A robot's cable harness enters a servo motor's connection box through this plate, which closes the box against dust and splashes. Measured outward from the motor's axis and sideways from the box's centre line, the face to cover runs from the body's flat at 65 mm to 93 mm; it is 82 mm wide as far as 74 mm, then narrows to 63 mm, and at each end of the flat a corner recess about 2.5 mm deep and 4.3 mm wide must be filled too. From inside, two M4 screws at 75.5 mm out and 26.5 mm to each side pull the plate onto a gasket with 3.5 kN each; from outside, the harness's gland cover is held by two M4 screws at 77 mm out and 34 mm to each side, and its sockets need a 19 × 28 mm window centred 78.8 mm out and 5 mm to one side. We need 6,000 a year.

Screws arrive from both sides and there is no room for nuts, so the plate itself has to hold the threads. It is 4 mm mild steel S235. Each M4 thread is then one diameter long, and the plate's thread fills about 7/8 of the cylinder round the screw's crests, and 3.5 kN over 7/8 × π × 4 × 4 = 44 mm² is 80 MPa in shear, which aluminium or thin sheet would bear less well.

The window is pierced and the outline blanked in a press; the four holes are drilled and tapped afterwards. The outline follows the box and stands 0.3 mm off the body's flat. Two small horns, 2.5 × 4 mm, reach into the corner recesses. The window leaves rims of 4.0 mm toward the body and 4.7 mm at the outer end; beside the gland cover's screws 2.9 mm is left to the sloping edges. Outer corners are rounded to 3 mm. Tumbling takes off the burr before painting.

The part in FreeCAD (millimetres):

```python
"""Exit plate. The origin lies on the motor's axis and outward is -X; the window is offset toward +Y, and the gasket lies on the face at Z = 4."""

import FreeCAD as App
import Part
from FreeCAD import Vector

SIDE, FLAT = 130, 82
EDGE_R = 3
BOX_OUT = 93
BOX_KNEE = 74
BOX_END = 63
EXIT_T = 4
EXIT_PLAY = 0.3
HORN, HORN_R = (2.5, 4), 1.5  # the plate's ends reach into the housing's corners
WINDOW, WINDOW_Y, WINDOW_R = (19, 28), 5, 3
GLAND_SCREWS = [(-77, 34), (-77, -34)]
EXIT_SCREW_Y = 26.5
PLUG_AT = (-75.5, -19)
HALF = SIDE / 2
WINDOW_AT = (-(HALF + EXIT_PLAY + EXIT_T + WINDOW[0] / 2), WINDOW_Y)
EXIT_SCREWS = [(PLUG_AT[0], EXIT_SCREW_Y), (PLUG_AT[0], -EXIT_SCREW_Y)]


def upright_edges(shape):
    return [e for e in shape.Edges if abs(e.CenterOfMass.z - EXIT_T / 2) < 0.01]


def circles(places, d):
    return [Part.makeCylinder(d / 2, EXIT_T, Vector(x, y, 0)) for x, y in places]


def box_corners(start):
    """The box's outline, from the distance start outward."""
    return [(-start, FLAT / 2), (-BOX_KNEE, FLAT / 2), (-BOX_OUT, BOX_END / 2)]


def window():
    corner = Vector(WINDOW_AT[0] - WINDOW[0] / 2, WINDOW_AT[1] - WINDOW[1] / 2, 0)
    block = Part.makeBox(WINDOW[0], WINDOW[1], EXIT_T, corner)
    return block.makeFillet(WINDOW_R, upright_edges(block))


def exit_plate():
    root = HALF + EXIT_PLAY
    upper = [(-root, FLAT / 2 - HORN[1]), (HORN[0] - root, FLAT / 2 - HORN[1]), *box_corners(root - HORN[0])]
    outline = upper + [(x, -y) for x, y in reversed(upper)]
    wire = Part.makePolygon([Vector(x, y, 0) for x, y in outline + outline[:1]])
    plate = Part.Face(wire).extrude(Vector(0, 0, EXIT_T))
    plate = plate.makeFillet(EDGE_R, [e for e in upright_edges(plate) if e.CenterOfMass.x < 1 - BOX_KNEE])
    plate = plate.makeFillet(HORN_R / 2, [e for e in upright_edges(plate) if abs(e.CenterOfMass.x + root) < 0.01])
    plate = plate.makeFillet(HORN_R, [e for e in upright_edges(plate) if e.CenterOfMass.x > HORN[0] - root - 0.01])
    return plate


screws = EXIT_SCREWS + GLAND_SCREWS
hole = 4

result = exit_plate().cut([window()] + circles(screws, hole))
Part.show(result)
```
